This block joins a guitar's neck to its body and takes a strap button. Datum: centreline where neck meets body, y toward the head, z = 0 at the face of the top; mm.

- The neck lies on it at z = -26, 50.9 wide at y = 0. Two 6 x 25 dowels, half in each piece, stand at y = 13, x = ±11.
- The neck's back sweeps down at a 25 radius about y = 51.5, z = -45.5, and must run on smoothly.
- The body's back lies at z = -85.
- The fingerboard, glued to the neck beforehand, lies on the body's top at z = 0, as far as y = -87.
- Socket in the body, open at z = 0: 34 wide at y = -15, narrowing toward its mouth at 14 degrees and downward at 5 degrees a side; back wall at y = -16.5, round foot near z = -61.5.
- Strings pull 1,000 N, 10 above z = 0: 40 N·m about the socket's middle.
- Button: 12 across its foot, 10 high, one 3 x 25 screw through it from below, y = 13.
- No hand fitting; 6,000 a year.

Mahogany, glued up from two boards because it is 51 thick, and routed in two holds: first the tenon, then, gripped by it, the seat and the round.

The tenon is 0.1 slimmer a side than the socket, only 15 long, and ends at z = -60. That leaves 1.5 free behind and below, so that the shoulders can close against the body. The 0.1 replaces fitting by hand: if the tenon filled the socket, the fingerboard would land on the top just as the tapered cheeks close, and cheeks only 0.05 too full a side would hold it 0.05 / tan 5° = 0.6 above the top. With 0.1 a side the fingerboard lands first, 0.1 / tan 5° = 1.1 before the cheeks would close; a clamp then closes the shoulders, and a gap-filling epoxy fills the cheeks. It rises past the neck's seat to z = 0, which uses the socket's whole height against the 40 N·m.

Below the neck's sweep the heel is a half-round of 26.5 radius, straight down to the back's level. The button's foot reaches y = 19, well inside it.

The dowel holes are 13.5 deep, 1 more than half a dowel, for surplus glue. The screw's pilot hole, 2.1 by 17, ends at z = -68, far below them.

What small step remains between neck and heel is sanded after gluing.

CAD program (FreeCAD, mm):

```python
"""Heel. Carved apart from the shaft, and faired into it by sanding once it is glued.

y counts from the guitar's tail: the brief's y = 0, where neck meets body, is JOINT_Y = 448.45 here.
"""

from math import cos, radians, sin, tan
import FreeCAD as App
import Part
from FreeCAD import Vector

SCALE, NUT_Y = 648, 824
BOARD_L, NUT_W, BOARD_END_W = 463, 42, 53
FRET_Y = [NUT_Y - SCALE * (1 - 2 ** (-n / 12)) for n in range(21)]  # 0 is the nut
NUT_T = 5
JOINT_Y = FRET_Y[15]
JOINT_X = (NUT_W + (BOARD_END_W - NUT_W) * (NUT_Y - JOINT_Y) / BOARD_L) / 2
DEPTH = 85
DOVETAIL_L, DOVETAIL_H, DOVETAIL_FLANK = 15, 60, 14
DOVETAIL_WIDE, DOVETAIL_R, DOVETAIL_TAPER = 17, 11, 5  # at its tip: the socket's half width at the top, round end, degrees a side
CHEEK_GAP = 0.1  # the tenon is so much slimmer a side than its socket, so that the fingerboard lands on the top first
FLANK = tan(radians(DOVETAIL_FLANK))
AXIS_Z = 6
HEEL_R = 26.5
ELBOW_R = 25
ELBOW_Y, ELBOW_Z = JOINT_Y + HEEL_R + ELBOW_R, AXIS_Z - HEEL_R - ELBOW_R
SEAT_Z = -26  # the shaft lies in a rebate of the heel, which is a block of its own
DOWEL_D = 6
DOWEL_HOLE = 13.5
DOWELS = [(x, JOINT_Y + 13) for x in (-11, 11)]
HEEL_BUTTON_Y = JOINT_Y + 13
PILOT_3 = 2.1
HEEL_PILOT = 17


def mirrored(corners):
    return [(-x, y) for x, y in reversed(corners)]


def dovetail(grown=0):
    """The outline of the tapered dovetail's tip, as (x, z): down one cheek and up the other."""
    top, corner = [
        (CHEEK_GAP - DOVETAIL_WIDE - grown - z * tan(radians(DOVETAIL_TAPER)), z) for z in (0, -DOVETAIL_H - grown)
    ]
    r = DOVETAIL_R + grown
    turn = 90 - DOVETAIL_TAPER
    cx, cz = corner[0] + r * tan(radians(turn / 2)), corner[1] + r
    # the round from the cheek to the bottom: its start, middle and end
    angles = [radians(270 - a) for a in (turn, turn / 2, 0)]
    half = [top] + [(cx + r * cos(a), cz + r * sin(a)) for a in angles]
    p = [Vector(x, JOINT_Y, z) for x, z in half + mirrored(half)]
    return Part.Wire([
        Part.LineSegment(p[0], p[1]).toShape(),
        Part.Arc(p[1], p[2], p[3]).toShape(),
        Part.LineSegment(p[3], p[4]).toShape(),
        Part.Arc(p[4], p[5], p[6]).toShape(),
        Part.LineSegment(p[6], p[7]).toShape(),
        Part.LineSegment(p[7], p[0]).toShape(),
    ])


def tenon():
    """The dovetail, which narrows from its tip to the heel."""
    root = dovetail(-DOVETAIL_L * FLANK)
    tip = dovetail().translated(Vector(0, -DOVETAIL_L, 0))
    return Part.makeLoft([root, tip], True, True)


def neck_plan():
    half = [(JOINT_X, JOINT_Y), (NUT_W / 2, NUT_Y), (NUT_W / 2, NUT_Y + NUT_T)]
    return half + mirrored(half)


def elbow():
    """The sweep from the shaft into the heel."""
    left = Vector(-HEEL_R, ELBOW_Y, AXIS_Z)
    bottom = Vector(0, ELBOW_Y, AXIS_Z - HEEL_R)
    right = Vector(HEEL_R, ELBOW_Y, AXIS_Z)
    up = Vector(0, 0, HEEL_R)
    profile = Part.Wire([
        Part.Arc(left, bottom, right).toShape(),
        Part.LineSegment(right, right + up).toShape(),
        Part.LineSegment(right + up, left + up).toShape(),
        Part.LineSegment(left + up, left).toShape(),
    ])
    return Part.Face(profile).revolve(Vector(0, ELBOW_Y, ELBOW_Z), Vector(1, 0, 0), 90)


plan = [Vector(x, y, SEAT_Z) for x, y in neck_plan()]
block = Part.Face(Part.makePolygon(plan + plan[:1])).extrude(Vector(0, 0, -DEPTH - SEAT_Z))

heel = (
    elbow()
    .fuse(Part.makeCylinder(HEEL_R, DEPTH, Vector(0, JOINT_Y, ELBOW_Z), Vector(0, 0, -1)))
    .common(block)
    .fuse(tenon())
    .removeSplitter()
)
for x, y in DOWELS:
    heel = heel.cut(Part.makeCylinder(DOWEL_D / 2, DOWEL_HOLE, Vector(x, y, SEAT_Z), Vector(0, 0, -1)))
heel = heel.cut(Part.makeCylinder(PILOT_3 / 2, HEEL_PILOT, Vector(0, HEEL_BUTTON_Y, -DEPTH)))

result = heel
Part.show(result)
```
